The vertical axis of a manual probe positioner hangs from a lead screw, whose bearing needs a support on top of an upright block, with marks against which the knob's dial of 16 divisions with half marks is read. From the upright's top, front face and centreline, seen from behind, there are M2.5 threads 10.2 mm to each side and 3 mm back; the screw's axis is 2.4 mm left and 2 mm ahead, its 6 mm flanged bush runs from 5.8 to 14.0 mm up, with a 9 mm and an 8 mm washer, springs and a collar below it, down to 1.2 mm up, and two guide ways on the front face end flush with the top. The dial is 23.5 mm across, and its back, 14.2 mm up and flat outside a 9.5 mm recess, takes a brake of a 2.4 x 5 mm plug, a 6.5 mm spring pressed to 4 mm and an M3 x 4 set screw; 6 N of weight and 15 N of cable pull act along the screw, and we build 300 a year.

The ways end flush with the upright's top, so a flat-bottomed block would rest partly on their ends. This one stands on a foot 0.91 mm high that lies wholly behind the front face. It seats on the upright alone, and the rest clears the ways.

The brake stands upright and presses on the dial's back. Its hole is 7.8 mm from the screw's axis, so the 2.4 mm plug rubs between radii of 6.6 and 9.0 mm, outside the dial's recess and inside its edge. Plug, pressed spring and set screw take 5 + 4 + 4 = 13 mm of the 13.3 mm between the body's underside and the dial. M3 thread fills the lower 7 mm.

Two V-shaped index lines, 0.4 mm wide and 4 mm long, are cut in the top, one on each side of the dial. They end 0.25 mm outside its edge, close enough to read half marks.

The body is 32 x 18.6 x 13 mm, milled from 6061-T6 and black anodised, with a 9.5 mm recess below the bush.

The part in build123d (millimetres):

```python
"""Z knob block.

The origin is at the upright's top, front face and centreline, but the program lies on its side: -x points up, y to the left seen from behind, and z ahead.
The upright is the bed of this slide, whose section is NARROW. WIDE is the section of the positioner's two level slides.
"""

import math
from collections import namedtuple
from dataclasses import dataclass
from build123d import *

GAP = 0.6  # between a bed and its carriage; the inner ways stand on a pad of this height
LEAD_IN = 0.3  # chamfer at the mouth of a seat and at a shaft's end
WAY_GAP = 1
PRELOAD_ROOM = 0.3  # behind the outer way that the preload screws set, so that it can be backed off
BED_PLATE_T = 0.91
JOURNAL_D = 4
JOURNAL_PLAY = 0.03
WASHER_T = 0.5
PTFE_T = 0.8
PTFE_ROOM = 9.5
CIRCLIP_T = 0.4
BLOCK_T, BLOCK_SCREW_PITCH, Z_BLOCK_STEP = 13, 20.4, 1
BLOCK_RECESS = 5  # for the collar, its springs and two washers
BLOCK_SCREW_L, BLOCK_SCREW_HOLD = 16, 4.6
BLOCK_SCREW_SEAT = BLOCK_SCREW_L - BLOCK_SCREW_HOLD
BUSH_D = 6
BUSH_FLANGE_T = 1
BUSH_FLANGE_ROOM = 7.8
BUSH_PROUD = 0.1  # of the aluminium round it, so that the thrust is taken on bronze
PLUG_BORE = 2.5
DRAG_THREAD = 7
Z_PLUG_AT = (5, 6)
NUT_W = 7.4
NUT_CLEAR = 0.3
NUT_KEY_W = 3
BLOCK_FACE = BED_PLATE_T + BLOCK_T
RECESS_FLOOR = BED_PLATE_T + BLOCK_RECESS
BUSH_END, BUSH_FACE = RECESS_FLOOR - BUSH_PROUD, BLOCK_FACE + BUSH_PROUD
BUSH_SEAT = BUSH_FACE - BUSH_FLANGE_T
PTFE_SEATS = (BUSH_END - PTFE_T, BUSH_FACE)
WASHER_SEATS = (PTFE_SEATS[0] - WASHER_T, PTFE_SEATS[1] + PTFE_T)
KNOB_SEAT = WASHER_SEATS[1] + WASHER_T + CIRCLIP_T  # the groove's outer flank; the knob goes on up to the circlip
DRAG_AT = 9.2
Knob = namedtuple("Knob", "d length recess rounding")
Z_KNOB = Knob(24.8, 10.4, 1.5, 0.7)
DIAL_BACK = KNOB_SEAT - Z_KNOB.recess
INDEX_L, INDEX_W = 4, 0.4
SCREWS = {2: (0.4, 2.4, 4.2, 3.8, 1.5), 2.5: (0.45, 2.9, 5, 4.5, 2), 3: (0.5, 3.4, 6, 5.5, 2.5), 4: (0.7, 4.5, 7.5, 7, 3)}
SIDES = (-1, 1)
DOWN = (0, 0, -1)
HANGING = (Align.CENTER, Align.CENTER, Align.MAX)


def facing(point, outward, x_dir=None):
    """A place on a face, with its z pointing out of the work."""
    return Plane(origin=point, x_dir=x_dir, z_dir=outward).location


def lifted(z):
    return Pos(0, 0, z)


def about(size, middle=0):
    return middle - size / 2, middle + size / 2


@dataclass(frozen=True)
class Section:
    """The cross-section of a slide: y across it, z up from its bed."""
    way_face: float  # the grooved face of the inner ways
    way_w: float
    way_h: float
    way_screw: float
    way_holes: float  # from the grooved face
    land_h: float
    channel_floor: float
    ceiling: float
    lead_y: float
    lead_z: float
    nut_w: float  # with the key, if that lies beside the backlash nut
    block_y: float
    block_w: float
    block_z: tuple
    block_screw: tuple

    @property
    def vee_z(self):
        return GAP + self.way_h / 2

    @property
    def way_top(self):
        return GAP + self.way_h

    @property
    def pocket(self):
        return self.way_face + WAY_GAP + self.way_w

    @property
    def way_seats(self):
        return -self.pocket, self.pocket + PRELOAD_ROOM

    @property
    def nut_y(self):
        return self.lead_y - (self.nut_w - NUT_W) / 2

    @property
    def channel_w(self):
        return self.nut_w + 2 * NUT_CLEAR


WIDE = Section(way_face=18.8, way_w=8, way_h=8, way_screw=2.5, way_holes=4, land_h=4, channel_floor=0.6, ceiling=11,
               lead_y=6, lead_z=4.6, nut_w=NUT_W + NUT_KEY_W, block_y=0, block_w=38, block_z=(-5, 13.1), block_screw=(BLOCK_SCREW_PITCH / 2, -1.7))
NARROW = Section(way_face=13.7, way_w=6.5, way_h=6, way_screw=2, way_holes=3.3, land_h=2.5, channel_floor=-2, ceiling=7.3,
                 lead_y=2.4, lead_z=2, nut_w=NUT_W, block_y=2.4, block_w=32, block_z=(-6.8, 11.8), block_screw=(BLOCK_SCREW_PITCH / 2, -3))
TURNED_OVER = Rot(180, 0, 0)


def end_face(x, side):
    """An end of a bed or carriage: x across it, y up, z out."""
    return facing((x, 0, 0), (side, 0, 0), (0, side, 0))


def pair(across, up):
    return [Pos(side * across, up, 0) for side in SIDES]


KNOB_END = end_face(0, -1)


def block_holes(section):
    return [KNOB_END * hole for hole in pair(*section.block_screw)]


def on_lead(section, out):
    """A place on the lead screw's axis, outward from the bed's end; x points to the knob's set screw."""
    return facing((-out, section.lead_y, section.lead_z), (-1, 0, 0), DOWN if section is WIDE else (0, 1, 0))


def drag_line(section):
    """From the face that a drag plug presses on, the journal or the dial's back, out along the plug."""
    if section is WIDE:
        return facing((-DRAG_AT, WIDE.lead_y, WIDE.lead_z), (0, -1, 0)) * lifted((JOURNAL_D - JOURNAL_PLAY) / 2)
    return Pos(0, *Z_PLUG_AT) * on_lead(NARROW, DIAL_BACK) * TURNED_OVER


def drag_depth(section):
    """From the mouth of the drag screw's hole to the face that its plug presses on."""
    if section is WIDE:
        return WIDE.lead_y + (WIDE.block_w - JOURNAL_D + JOURNAL_PLAY) / 2
    return DIAL_BACK - BED_PLATE_T


def slab(x, y, z, at=Location(), mode=Mode.ADD):
    """A box between two values on each axis."""
    with Locations(at * Pos(sum(x) / 2, sum(y) / 2, sum(z) / 2)):
        Box(*(abs(b - a) for a, b in (x, y, z)), mode=mode)


def bore(place, d, depth):
    with Locations(place):
        Cylinder(d / 2, depth, align=HANGING, mode=Mode.SUBTRACT)


def countersink(place, d, size=LEAD_IN):
    with Locations(place):
        Cone(d / 2, d / 2 + size, size, align=HANGING, mode=Mode.SUBTRACT)


def counterbore(seat, d, above, below, wider=0):
    """Room for a cap screw whose head bears at seat."""
    bore(seat * lifted(above), SCREWS[d][2] + wider, above)
    bore(seat, SCREWS[d][1] + wider, below)


Z_BLOCK_FOOT = about(NARROW.block_w - 2 * Z_BLOCK_STEP, NARROW.block_y), (NARROW.block_z[0] + Z_BLOCK_STEP, 0)
INDEX_LINES = [Pos(-BLOCK_FACE, y, NARROW.lead_z) for y in about(NARROW.block_w - INDEX_L, NARROW.block_y)]


def knob_block(section):
    with BuildPart() as block:
        slab((-BLOCK_FACE, -BED_PLATE_T), about(section.block_w, section.block_y), section.block_z)
        if section is NARROW:  # a foot, which keeps the rest clear of the ways' ends
            slab((-BED_PLATE_T, 0), *Z_BLOCK_FOOT)
        bore(on_lead(section, BLOCK_FACE), BUSH_D, BLOCK_T)
        bore(on_lead(section, RECESS_FLOOR), PTFE_ROOM, RECESS_FLOOR)
        bore(on_lead(section, BUSH_FACE), BUSH_FLANGE_ROOM, BUSH_FLANGE_T)
        countersink(on_lead(section, BUSH_SEAT), BUSH_D)
        for hole in block_holes(section):
            counterbore(hole * lifted(BLOCK_SCREW_SEAT), 2.5, BLOCK_T, BLOCK_T)
        mouth = drag_line(section) * lifted(drag_depth(section))
        bore(mouth, PLUG_BORE, drag_depth(section))
        bore(mouth, 3, DRAG_THREAD)
    return block.part


with BuildPart() as block:
    add(knob_block(NARROW))
    with Locations(*[line * Rot(0, 45, 0) for line in INDEX_LINES]):  # the dial is read against these
        Box(INDEX_W / math.sqrt(2), INDEX_L, INDEX_W / math.sqrt(2), mode=Mode.SUBTRACT)

result = block.part
```
